When a small aircraft lands nose first, its battery wants to carry on. An upright wall at the front of the battery deck has to stop it, and to hold a circuit board and an air-pressure tube.

Heights are from the deck's top face, on the centre line.

- Battery: 435 g, 49 mm wide, its middle at 16.5 mm. It strikes through a foam pad 52 x 28 mm. Assume 30 g.
- A cross-beam 9 mm thick, screwed to the body, lies directly ahead at 12.5 to 21.5 mm. It can be recessed to take the wall.
- Deck: 3 mm thick, with a tongue 16 mm wide at its front end.
- Circuit board: 56 x 26 mm, four M2 screws on 48 x 18 mm, centred at 44.5 mm.
- Pressure tube: 4 mm, level, at 63 mm.
- Room: 82 mm wide at beam height; the canopy's key begins at 69 mm.

The blow is 0.435 × 9.81 × 30 = 128 N. Its line lies at 16.5 mm, inside the beam's height, so the beam takes it directly and the wall is hardly bent. It also presses the glued joint shut. That allows 3 mm birch plywood, laser cut with all its holes in one pass.

The wall is 56 mm wide, to back the whole pad and the board. It reaches from 6 mm below the deck's top face to 68 mm above it, just under the canopy's key, and narrows at the top around the tube.

A slot of 16.2 x 3.2 mm fits over the deck's tongue, with wood left below it, so the wall cannot lift. Four 2.4 mm holes take the board's screws above the battery's path. A 4.1 mm hole holds the pressure tube for gluing.

The part in build123d (millimetres):

```python
"""Nose former. Stops the battery, and carries the power board and the pitot probe.

Drawn flat, with y as the height: the deck's top face lies at y = 111.
"""

from build123d import *

PITOT_Z = 174
PITOT_D = 4
PLY = 3
FLOOR_Z = 108  # underside of the battery deck
NOSE_HALF = 28
NOSE_TAB = 16
TAB_PLAY = 0.2
POWER_Z = 155.5
POWER_PITCH = (48, 18)
ST22 = (2.4, 1.7)


def both_sides(half_outline):
    return [*half_outline, *((-x, y) for x, y in half_outline[::-1] if x)]


POWER_HOLES = [(i * POWER_PITCH[0] / 2, k * POWER_PITCH[1] / 2) for i in (-1, 1) for k in (-1, 1)]

with BuildPart() as former:
    with BuildSketch() as outline:
        Polygon(*both_sides([(NOSE_HALF, FLOOR_Z - PLY), (NOSE_HALF, PITOT_Z - 3), (5, PITOT_Z + 5)]), align=None)
        fillet(outline.vertices(), 3)
        with Locations((0, FLOOR_Z + PLY / 2)):
            Rectangle(NOSE_TAB + TAB_PLAY, PLY + TAB_PLAY, mode=Mode.SUBTRACT)
        with Locations((0, PITOT_Z)):
            Circle(PITOT_D / 2 + 0.05, mode=Mode.SUBTRACT)
        with Locations(*[(x, POWER_Z + z) for x, z in POWER_HOLES]):
            Circle(ST22[0] / 2, mode=Mode.SUBTRACT)
    extrude(amount=PLY)

result = former.part
```
